Body of a three-jaw pneumatic gripper. Heights z run from the finger faces, r from the axis.

- Jaws at 0, 120 and 240°: neck 26 wide, flange 39.94 wide from z 13 to 29, 16 mm radial travel. Each takes 2,000 N on a 72 mm finger.
- Wedge: 20 mm arms to r 46.5, top at z 34; Ø31.93 shank with a 31.5 x 2.5 seal.
- Piston: Ø130 bore, 8 bar. Rim down to z 39, Ø46 dish to z 44.5.
- Rear cover at z 74.5: Ø130.9 x 3 spigot, six M6 on Ø145, Ø5 dowel.
- Midway between jaws: three M8 bolts on Ø146, tightened from the jaw side; pusher seats, Ø21 to Ø14.5, on Ø100.
- Two G1/8 air ports.
- 8 mm switches at r 81.5 over the jaws, each in a bracket 20 wide, 16 high and 12 deep, on two M3; they read a cam on each jaw, whose flag is 6.4 wide and reaches z 30.4; two 4 mm switches beside the cylinder.
- Centre cover Ø75 x 3, face at z 0.5.
- Within Ø200; dusty; 500 a year.

Jaws, shank and piston all slide on this piece, and it must stay light, so I take 7075-T6 with hard anodising and no separate bushes. At 500 a year it is turned from bar, milled and fine bored.

The T-slots are 27 mm wide at the neck and 40 mm at the flange. The neck has 0.5 mm of air each side, so only the flange guides. Lips 12 mm thick carry the finger's tilting load.

Above the wedge's arms the cylinder floor is 4 mm thick. Over a 25 mm wide pocket at 8 bar it sees 0.8 x 25² / (2 x 4²) = 16 MPa. A central boss rises 6 mm from that floor into the piston's dish. It holds the rod seal high, which leaves a 5 mm land below to guide the shank.

The last 5.5 mm of the bore open to 131 mm, so the piston seal passes the air window there before it is squeezed. Flutes of 15 mm in the flanks give the M8 heads room.

CAD program (build123d, mm):

```python
"""Housing."""

from math import cos, radians, sin, tan
from build123d import *

JAW_ANGLES = (0, 120, 240)
FLANK_ANGLES = (60, 180, 300)
FRONT = 180
BORE_D, ROD_D = 130, 32  # 515 cm3 a double stroke
BODY_D, DRUM_D = 180, 161
FACE_Z, LEDGE_Z, SHOULDER_Z, SEAM_Z, HEIGHT = 1, 28.5, 45, 74.5, 81
EDGE, BREAK, SEAM_EDGE = 0.5, 0.3, 0.2
FLANK_CHAMFER = 3.2
FLAT_R = 83.5  # on all three flanks
BOLT_R, BOLT_D = 73, 9  # ISO 273 clearance for the three M8 mounting bolts
FLUTE_D, FLUTE_BLEND = 15, 2
STAR_R, STAR_MOUTH_D, STAR_MOUTH_DEPTH, STAR_D = 50, 21, 3.5, 14.5  # seats for a pressing star
STAR_DEPTH = 12
PLATE_AT = (-58.3, 35.6)
PLATE_L = 45
PLATE_W = 12
PLATE_DEPTH = 0.4
NECK_W, SLOT_W, LIP_Z, SLOT_Z = 27, 40, 13, 29
RELIEF_W, RELIEF_Z, GROOVE_W, GROOVE_Z = 19, 29.3, 7, 30.7
HUB_D, POCKET_W, POCKET_R, POCKET_CORNER, POCKET_Z = 42, 25, 49, 6.5, 34.5  # room for the wedge
FLOOR_Z, BOSS_D, BOSS_Z = 38.5, 44, 44.5
MOUTH_D, MOUTH_Z, LEAD_IN_L = 131, 69, 1.3  # the piston seal passes the window of A before the lead-in squeezes it
ROD_GROOVE_D, ROD_GROOVE_W, ROD_SEAL_Z = 36.2, 3.15, 41.6  # high in the boss: the land under it guides the shank over the whole stroke
SEAL_SEAT_D, SEAL_SEAT_DEPTH = 134.8, 1.15
PORT_SPREAD, PORT_Z = 15, 62.5
PORTS = PORT_A, PORT_B = FRONT + PORT_SPREAD, FRONT - PORT_SPREAD
G18_D = 9.728
G18_DRILL = 8.8
SPOT_D, SPOT_R = 17, 79.8
PORT_THREAD, PORT_DEPTH = 7.5, 10.3  # for stud ends to ISO 16030
AIR_R, AIR_D, AIR_SEAT_D = 72.5, 4.2, 8.2  # drillings along the wall
AIR_END_Z, WINDOW_Z = (PORT_Z, FLOOR_Z - 1), (MOUTH_Z, FLOOR_Z)  # of A and B
WINDOW_D, WINDOW_H = 25, 2.5  # windows from the drillings into the bore
PURGE_R, PURGE_Z, PURGE_MOUTH_D = BOLT_R - FLUTE_D / 2, 16.5, 5.2
PURGE_THREAD, PURGE_DEPTH = 9, 43
PLUG_H = 2.8
REAR_SCREW_R, REAR_SCREW_ANGLES, REAR_THREAD = 72.5, range(30, 360, 60), 16
DOWEL_D = 5
DOWEL_ANGLE = 45
DOWEL_DEPTH = 7.3
DOWEL_DRILL, DOWEL_FIT, CHIP_ROOM = 4.8, 0.02, 0.8  # reamed under in the housing and over in the cover
SENSOR_R = 81.5
SENSOR_WAY_D = 8.2
NOTCH_R, NOTCH_D = 82, 13
RECESS_R, RECESS_W, RECESS_Z, RECESS_CORNER = 76.5, 25, 45.5, 5.5
C_ANGLES, C_R, C_D, C_WAY_R, C_WAY_W = (75, 315), 70.6, 4.2, 72, 13
BRACKET_T = 12
BRACKET_Z = 56.5
BRACKET_THREAD = 6.5
FIXING_AT = ((-6.3, -3.75), (-6.3, 3.75))
CAP_D = 75
CAP_Z = 0.5
CAP_T = 3
CAP_GAP = 0.3
CAP_SCREW_R = 27
CAP_THREAD = 8.1
CAP_DRILL = 9.3
PITCH = {3: 0.5, 4: 0.7, 5: 0.8, 6: 1, 10: 1.5}
TAP_DRILL = {3: 2.5, 4: 3.3, 5: 4.2, 6: 5, 10: 8.5}
DRILL_POINT = 140
LOW = (Align.CENTER, Align.CENTER, Align.MIN)
HIGH = (Align.CENTER, Align.CENTER, Align.MAX)
OUTWARD = (Align.MIN, Align.CENTER)


def polar(r, angle):
    return r * cos(radians(angle)), r * sin(radians(angle))


def around(r, angles, z=0):
    """Places on a circle, each with its X pointing outward."""
    return [Rot(0, 0, a) * Pos(r, 0, z) for a in angles]


def from_below(r, angles, z):
    return [place * Rot(180, 0, 0) for place in around(r, angles, z)]


def radial(r, angle, z):
    """A plane that faces outward, with its Y up."""
    return Plane((*polar(r, angle), z), x_dir=(*polar(1, angle + 90), 0), z_dir=(*polar(1, angle), 0))


def point_length(d):
    return d / 2 / tan(radians(DRILL_POINT / 2))


def drilled_for(m, thread):
    """Depth of the tap drill under a blind thread."""
    return thread + 3 * PITCH[m]


def turned(profile):
    """A solid of revolution about Z from (radius, height) corners."""
    with BuildPart() as solid:
        with BuildSketch(Plane.XZ):
            Polygon(*profile, align=None)
        revolve(axis=Axis.Z)
    return solid.part


def blind_hole(d, depth):
    return turned([(0, 0), (0, -depth - point_length(d)), (d / 2, -depth), (d / 2, 0)])


def tapped_hole(m, thread, depth=None, drill=None):
    drill, depth = drill or TAP_DRILL[m], depth or drilled_for(m, thread)
    return turned([(0, 0), (0, -depth - point_length(drill)), (drill / 2, -depth), (drill / 2, -thread), (m / 2, -thread), (m / 2, 0)])


def housing_profile():
    body, drum, mouth, bore, rod = BODY_D / 2, DRUM_D / 2, MOUTH_D / 2, BORE_D / 2, ROD_D / 2
    seat_z, groove_z = SEAM_Z - SEAL_SEAT_DEPTH, ROD_SEAL_Z - ROD_GROOVE_W / 2
    return [(rod + EDGE, FACE_Z), (body - EDGE, FACE_Z), (body, FACE_Z + EDGE), (body, SHOULDER_Z - SEAM_EDGE), (body - SEAM_EDGE, SHOULDER_Z),
            (drum, SHOULDER_Z), (drum, SEAM_Z - SEAM_EDGE), (drum - SEAM_EDGE, SEAM_Z),
            (SEAL_SEAT_D / 2, SEAM_Z), (SEAL_SEAT_D / 2, seat_z), (mouth + SEAM_EDGE, seat_z), (mouth, seat_z - SEAM_EDGE),
            (mouth, MOUTH_Z), (bore, MOUTH_Z - LEAD_IN_L),
            (bore, FLOOR_Z), (BOSS_D / 2, FLOOR_Z), (BOSS_D / 2, BOSS_Z), (rod + BREAK, BOSS_Z), (rod, BOSS_Z - BREAK),
            (rod, groove_z + ROD_GROOVE_W), (ROD_GROOVE_D / 2, groove_z + ROD_GROOVE_W), (ROD_GROOVE_D / 2, groove_z), (rod, groove_z),
            (rod, POCKET_Z + EDGE), (rod + EDGE, POCKET_Z)]


def c_grooves():
    with BuildSketch() as grooves:
        with Locations(around(C_R, C_ANGLES)):
            Circle(C_D / 2)
        with Locations(around(C_WAY_R + C_WAY_W, C_ANGLES)):
            SlotOverall(2 * C_WAY_W, C_WAY_W)
    return grooves.sketch


with BuildPart() as housing:
    add(turned(housing_profile()))

    # Flanks: a flat, a pocket with a flute for the bolt's head, a chamfer and the bolt's hole
    with BuildSketch():
        with Locations(around(FLAT_R, FLANK_ANGLES)):
            Rectangle(BODY_D / 4, BODY_D, align=OUTWARD)
    extrude(amount=SHOULDER_Z, mode=Mode.SUBTRACT)
    with BuildSketch(mode=Mode.PRIVATE) as flank:
        Rectangle(BODY_D / 4, BODY_D, align=OUTWARD)
        Circle(FLUTE_D / 2)
        fillet([v for v in flank.vertices() if abs(v.X) < 0.01 and abs(v.Y) < FLUTE_D], FLUTE_BLEND)
    with BuildSketch():
        with Locations(around(BOLT_R, FLANK_ANGLES)):
            add(flank.sketch)
    extrude(amount=LEDGE_Z, mode=Mode.SUBTRACT)
    with BuildSketch(*[Plane(place * Rot(90, 0, 0)) for place in around(BOLT_R, FLANK_ANGLES, FACE_Z)]):
        Polygon((-FLANK_CHAMFER, 0), (1, 0), (1, FLANK_CHAMFER + 1), align=None)
    extrude(amount=BODY_D / 2, both=True, mode=Mode.SUBTRACT)
    with Locations(around(BOLT_R, FLANK_ANGLES, LEDGE_Z)):
        Cylinder(BOLT_D / 2, HEIGHT, align=LOW, mode=Mode.SUBTRACT)
        Cone(BOLT_D / 2 + BREAK, BOLT_D / 2, BREAK, align=LOW, mode=Mode.SUBTRACT)

    # T-slots, with broken edges, and a relief and the cam's groove in their floors
    with BuildSketch(*[radial(0, a, 0) for a in JAW_ANGLES]):
        for width, low, high in ((NECK_W, 0, LIP_Z), (SLOT_W, LIP_Z, SLOT_Z), (RELIEF_W, SLOT_Z, RELIEF_Z), (GROOVE_W, RELIEF_Z, GROOVE_Z)):
            with Locations((0, (low + high) / 2)):
                Rectangle(width, high - low)
        Trapezoid(NECK_W + 2 * (FACE_Z + BREAK), FACE_Z + BREAK, 45, align=(Align.CENTER, Align.MIN))
    extrude(amount=BODY_D, mode=Mode.SUBTRACT)

    # Pocket for the wedge hook
    with BuildSketch():
        Circle(HUB_D / 2)
        with Locations(around(0, JAW_ANGLES)):
            RectangleRounded(POCKET_R, POCKET_W, POCKET_CORNER, align=OUTWARD)
    extrude(amount=POCKET_Z, mode=Mode.SUBTRACT)

    # Jaw face: seats of the centre cover, the pressing star and the name plate
    Cylinder(CAP_D / 2 + CAP_GAP, CAP_Z + CAP_T, align=LOW, mode=Mode.SUBTRACT)
    with Locations(from_below(CAP_SCREW_R, FLANK_ANGLES, CAP_Z + CAP_T)):
        add(tapped_hole(4, CAP_THREAD, CAP_DRILL), mode=Mode.SUBTRACT)
    with Locations(around(STAR_R, FLANK_ANGLES, FACE_Z)):
        add(turned([(0, 0), (STAR_MOUTH_D / 2 + BREAK, 0), (STAR_MOUTH_D / 2, BREAK), (STAR_MOUTH_D / 2, STAR_MOUTH_DEPTH), (STAR_D / 2 + EDGE, STAR_MOUTH_DEPTH),
                    (STAR_D / 2, STAR_MOUTH_DEPTH + EDGE), (STAR_D / 2, STAR_DEPTH), (0, STAR_DEPTH)]), mode=Mode.SUBTRACT)
    with BuildSketch():
        with Locations(PLATE_AT):
            SlotOverall(PLATE_L, PLATE_W, rotation=90)
    extrude(amount=FACE_Z + PLATE_DEPTH, mode=Mode.SUBTRACT)

    # Recesses for the brackets, and the inductive switches' ways through into the T-slots
    with BuildSketch(*[radial(RECESS_R, a, RECESS_Z) for a in JAW_ANGLES]):
        RectangleRounded(RECESS_W, HEIGHT, RECESS_CORNER, align=(Align.CENTER, Align.MIN))
    extrude(amount=BRACKET_T, mode=Mode.SUBTRACT)
    with Locations([radial(RECESS_R, a, BRACKET_Z) for a in JAW_ANGLES]):
        with Locations(*FIXING_AT):
            add(tapped_hole(3, BRACKET_THREAD), mode=Mode.SUBTRACT)
    for r, d, z in ((NOTCH_R, NOTCH_D, RECESS_Z), (SENSOR_R, SENSOR_WAY_D, SLOT_Z)):
        with Locations(around(r, JAW_ANGLES, z)):
            Cylinder(d / 2, HEIGHT, align=LOW, mode=Mode.SUBTRACT)

    # C-grooves for magnetic switches
    with BuildSketch(Plane.XY.offset(RECESS_Z)):
        add(c_grooves())
    extrude(amount=HEIGHT, mode=Mode.SUBTRACT)
    with Locations(around(C_R, C_ANGLES, RECESS_Z)):
        Cone(0, C_D / 2, point_length(C_D), align=HIGH, mode=Mode.SUBTRACT)

    # Rear face: cover screws and dowel
    with Locations(around(REAR_SCREW_R, REAR_SCREW_ANGLES, SEAM_Z)):
        add(tapped_hole(6, REAR_THREAD), mode=Mode.SUBTRACT)
    with Locations(around(BOLT_R, [DOWEL_ANGLE], SEAM_Z)):
        Cylinder((DOWEL_D - DOWEL_FIT) / 2, DOWEL_DEPTH, align=HIGH, mode=Mode.SUBTRACT)
        add(blind_hole(DOWEL_DRILL, DOWEL_DEPTH + CHIP_ROOM), mode=Mode.SUBTRACT)

    # Air: each port meets a drilling, which a window opens into its end of the cylinder
    for angle, window_z, end_z in zip(PORTS, WINDOW_Z, AIR_END_Z):
        with Locations(radial(SPOT_R, angle, PORT_Z)):
            Cylinder(SPOT_D / 2, PLUG_H, align=LOW, mode=Mode.SUBTRACT)
            add(tapped_hole(G18_D, PORT_THREAD, PORT_DEPTH, G18_DRILL), mode=Mode.SUBTRACT)
        with Locations(around(AIR_R, [angle], SEAM_Z)):
            Cylinder(AIR_SEAT_D / 2, SEAL_SEAT_DEPTH, align=HIGH, mode=Mode.SUBTRACT)
            add(blind_hole(AIR_D, SEAM_Z - end_z), mode=Mode.SUBTRACT)
        with Locations(around(AIR_R - WINDOW_D / 2, [angle], window_z)):
            Cylinder(WINDOW_D / 2, WINDOW_H, align=LOW, mode=Mode.SUBTRACT)

    # M5 purge port, from the front flute into the wedge's pocket
    with Locations(radial(PURGE_R, FRONT, PURGE_Z)):
        add(tapped_hole(5, PURGE_THREAD, PURGE_DEPTH), mode=Mode.SUBTRACT)
        with Locations((0, 0, -PURGE_MOUTH_D / 2)):
            Cone(0, PURGE_MOUTH_D, PURGE_MOUTH_D, align=LOW, mode=Mode.SUBTRACT)

result = housing.part
```
